A fire robot cools itself with a spray head on top of a hollow mast. One pipe has to bring the water up and hold the head.

Heights are from the outlet of the valve below, which has a G1/2 socket 14 mm deep. The spray head's G1/2 socket opens downwards at 345 mm and should be filled to 14 mm. At about 325 mm the pipe passes a rubber grommet with a 21.4 mm hole, which should grip it lightly and keep rain out of the mast.

The head weighs under 1 kg and takes 1.4 L/s at up to 10 bar. The robot shakes on rough ground, and branches may catch the head. The pipe's top is in the open, near fire, and often wet. It is screwed in from above, after the mast is closed. Yearly need: 60.

The length follows from the sockets: 345 + 2 × 14 = 373 mm. As the pipe goes in from above, it has no collar or bend, and both ends are alike, so it can't be fitted upside down.

I use 304 tube, 22 mm outside, which the grommet's 21.4 mm hole grips. Stainless needs no coating that heat could burn off.

The bore is 14 mm. At 1.4 L/s the water runs at 1,400 / 1.54 cm² = 9 m/s, acceptable over so short a length. A wider bore would slow it, but the wall is needed at the threads: a G1/2 thread is 18.6 mm at its root, which leaves 2.3 mm of metal just where the head's shaking bends the pipe. Pressure hardly matters, at under 5 MPa there.

The ends are turned to 20.96 mm, threaded, and bevelled to start easily in the sockets. G threads are parallel and don't seal by themselves, so both ends go in with anaerobic thread sealant, which also keeps them from shaking loose.

The part in CadQuery (millimetres):

```python
"""Mist pipe. z = 0 is its lower end, 14 mm below the valve's outlet. MIST_Z (the head's socket) and VALVE_Z (the valve's foot) are heights above the ground."""

import cadquery as cq

G_HALF = (20.96, 1.814)
MIST_Z = 935
VALVE_Z = 524
VALVE_L = 66
PIPE_THREAD = 14
MIST_TUBE = 22


def turned(profile):
    """Revolves a half section, given as (diameter, z), about Z."""
    points = [(d / 2, z) for d, z in profile]
    return cq.Workplane("XZ").polyline(points).close().revolve(360, (0, 0, 0), (0, 1, 0))


def pipe_end(z, way):
    """Half section of a G1/2 end on the tube, from the outside to the bore."""
    d = G_HALF[0]
    return [(MIST_TUBE, z - way * (PIPE_THREAD + 6)), (d, z - way * (PIPE_THREAD + 5)), (d, z - way * 1.5), (d - 3, z), (14, z)]


MIST_PIPE_Z = VALVE_Z + VALVE_L - PIPE_THREAD
MIST_PIPE_L = MIST_Z + PIPE_THREAD - MIST_PIPE_Z

result = turned([*reversed(pipe_end(0, -1)), *pipe_end(MIST_PIPE_L, 1)])
```
